The nose of a toy helicopter needs a light, rounded hood that hides the battery, takes bumps against walls and comes off for service. Positions are in mm from the mast (x aft, y right) and floor (z). It hangs on two pegs at x 1.6, z 22, which are Ø1.3 from a shoulder at y ±7.2 to their ends at ±9.3. One Ø1.2 × 4 screw from below enters a Ø2.4 boss at x −13.9, whose face is at z 5.1. Inside lies a cell of up to 15 × 10 × 7.5, centred at x −17.6, z 14.6, its length in the body's middle plane and tilted up 51° toward the tail. Rotor blades sweep above z 27.8. The hood may reach x −35 and be 23 wide. Yearly need: 200,000.

To go on, each side must spring out 2.1 mm over its peg, from 7.2 to 9.3 mm. That calls for a tough, flexible plastic, so I mould the hood in polypropylene with a 0.7 mm wall, and 0.8 mm at the nose.

The body is a full oval that follows the tilted cell. Its inside is squarer than its outside, which keeps the wall even at the cell's corners. Two ears reach back from it to the pegs. They are flat inside, rest near the peg shoulders and have 1.5 mm holes. They are solid and up to 1.9 mm thick, far more than the body's wall, so they cool last and may sink a little.

Two mould halves close from the sides, with a fine bead along the middle where they meet. The inside widens all the way to the rear so that one core can draw out, and the gap between the ears opens the same way. A small pad under the nose takes the screw's head at z 4.2. Its upright 1.3 mm hole lies across the draw of both the halves and the core, so the mould needs a small pin there that draws out downward before the hood is released. The top stays below z 26.3, clear of the blades.

The model, in CadQuery:

```python
"""Canopy."""

from math import comb, cos, pi, radians, sin, sqrt, tan

import cadquery as cq

HEIGHT = 51
WALL = 0.7
DRAFT = 1.0
PLAY = 0.1
SLOPE = tan(radians(DRAFT))
CLEAR_D = 1.3
SEAT_Z = 7.6
CANOPY_SCREW_X = -13.9
CANOPY_PAD_Z = 4.2
PEG = (1.6, 22.0)
PEG_D = 1.3
CANOPY_GUIDE = [(-29.6, 0.6, 10.4, 11.7, 11.0, 2.0), (-29.6, 4.4, 6.6, 15.9, 11.3, 2.3), (-25.0, 6.4, 5.0, 17.0, 11.3, 3.4),
                (-24.0, 8.0, 4.6, 25.7, 12.8, 3.2), (-7.0, 8.0, 4.2, 26.2, 14.3, 3.3)]
SEAM_W, SEAM_H = 0.2, 0.08
NOSE_WALL, INSIDE_FULLER, CANOPY_PAD_D, CORE_X = 0.8, 1.22, 2.8, (-20, 10)  # the inside is squarer, for an even wall at the cell's corners
CANOPY_EDGE = [(-12.4, -5), (-12.4, 6.6), (-9.5, 13.4), (-7.9, 21.2), (-8.9, 22.7), (-10.3, 24.2), (-12.0, 26.2)]
EAR = [(-12.0, 13.9), (-9.6, 13.4), (-6.4, 13.5), (-3.0, 14.2), (0.5, 15.4), (2.7, 16.9), (4.1, 20.4), (3.4, 22.8), (1.4, 24.5), (-1.4, 25.2), (-4.8, 24.3), (-7.9, 21.5), (-12.0, 18.0)]
EAR_CROWN, EAR_REACH, EAR_HALF, EAR_SWELL, EAR_SLANT, EAR_BASE_Y, EAR_Y = (-2.0, 19.4), 10.0, 7.4, 3.0, 18, 6.1, 7.2  # the ears are flat inside, not dished


def loft(sections):
    return cq.Workplane(obj=cq.Solid.makeLoft(sections))


def canopy_rows(count=11):
    """Sections along the guide curves, closer together at nose and rear."""
    degree, shares = len(CANOPY_GUIDE) - 1, [(1 - cos(pi * k / count)) / 2 for k in range(1, count + 1)]
    return [[sum(comb(degree, k) * t ** k * (1 - t) ** (degree - k) * value for k, value in enumerate(curve)) for curve in zip(*CANOPY_GUIDE)] for t in shares]


def canopy_section(x, half, bottom, top, mid, full):
    """A full oval across x, as two curves that meet on the keel and the crown."""
    points = []
    for k in range(-6, 7):
        turn = pi * k / 12
        reach = (abs(cos(turn)) ** full + abs(sin(turn)) ** full) ** (-1 / full)
        points.append((half * reach * cos(turn), mid + (top - mid if k > 0 else mid - bottom) * reach * sin(turn)))
    speed, parameters = half * pi / 12, list(range(13))
    return (
        cq.Workplane("YZ", origin=(x, 0, 0))
        .spline(points, tangents=[(speed, 0), (-speed, 0)], parameters=parameters, scale=False)
        .spline([(-y, z) for y, z in points[::-1]], tangents=[(-speed, 0), (speed, 0)], parameters=parameters, scale=False)
        .wire()
        .val()
    )


def canopy_room():
    """The inside, which widens all the way to the rear for the core."""
    _, half, bottom, top, _, _ = canopy_rows()[-4]
    middle, narrow, low = (top + bottom) / 2, 1 - WALL / half, 1 - 2 * WALL / (top - bottom)
    rows = [(x + NOSE_WALL, w * narrow, *(middle + (z - middle) * low for z in heights), 2 + (full - 2) * INSIDE_FULLER) for x, w, *heights, full in canopy_rows()]
    x, half, bottom, top, mid, full = rows[-1]
    draft = (CORE_X[1] - x) * SLOPE
    front = loft([canopy_section(*row) for row in rows])
    rear = loft([canopy_section(*rows[-1]), canopy_section(CORE_X[1], half + draft, bottom - draft, top + draft, mid, full)])
    return front.union(rear)


def between_ears():
    """The plan of the gap between the ears' flat inner faces."""
    right = [(x, EAR_Y + (x - PEG[0]) * SLOPE) for x in CORE_X]
    return cq.Workplane("XY").polyline(right + [(x, -y) for x, y in right[::-1]]).close()


def canopy_side_view():
    """All that lies ahead of the rear edge."""
    return (
        cq.Workplane("XZ")
        .polyline([CANOPY_EDGE[-1], (CANOPY_EDGE[-1][0], HEIGHT), (-35, HEIGHT), (-35, CANOPY_EDGE[0][1]), *CANOPY_EDGE[:4]])
        .spline(CANOPY_EDGE[4:], includeCurrent=True)
        .close()
    )


def canopy_seam():
    """A thin slice that stands out of the skin as a fine bead over crown, nose and keel."""
    crown, keel = ([(row[0] - SEAM_H, row[k] + way * SEAM_H) for row in CANOPY_GUIDE] for k, way in ((3, 1), (2, -1)))
    return (
        cq.Workplane("XZ")
        .bezier(crown)
        .lineTo(*keel[-1])
        .bezier(keel[::-1])
        .close()
        .extrude(SEAM_W / 2, both=True)
        .intersect(canopy_side_view().extrude(12, both=True))
    )


def ear_section(x):
    """The ear's swelling at x: a whole ellipse, whose inner side is cut flat later."""
    share = (x - EAR_CROWN[0]) / EAR_REACH
    size, middle = sqrt(1 - share ** 2), EAR_CROWN[1] + (x - EAR_CROWN[0]) * tan(radians(EAR_SLANT))
    return (
        cq.Workplane("YZ", origin=(x, EAR_BASE_Y, middle))
        .ellipse(EAR_SWELL * size, EAR_HALF * size, rotation_angle=180)
        .val()
    )


def ear_side_view():
    return cq.Workplane("XZ").spline(EAR).close()


def canopy_skin():
    ear = (
        loft([ear_section(EAR_CROWN[0] + EAR_REACH * sin(radians(a))) for a in range(-75, 76, 25)])
        .intersect(ear_side_view().extrude(-12))
        .cut(between_ears().extrude(HEIGHT))
    )
    pad = (
        cq.Workplane("XY", origin=(CANOPY_SCREW_X, 0, CANOPY_PAD_Z))
        .circle(CANOPY_PAD_D / 2)
        .extrude(WALL - PLAY)
    )
    peg_hole = cq.Workplane("XZ").center(*PEG).circle(PEG_D / 2 + PLAY).extrude(12, both=True)
    return (
        loft([canopy_section(*row) for row in canopy_rows()])
        .intersect(canopy_side_view().extrude(12, both=True))
        .union(ear)
        .union(ear.mirror("XZ"))
        .union(pad)
        .cut(peg_hole)
    )


def make_canopy():
    screw_hole = cq.Workplane("XY").center(CANOPY_SCREW_X, 0).circle(CLEAR_D / 2).extrude(SEAT_Z)
    return canopy_skin().union(canopy_seam()).cut(canopy_room()).cut(screw_hole)


result = make_canopy()
```
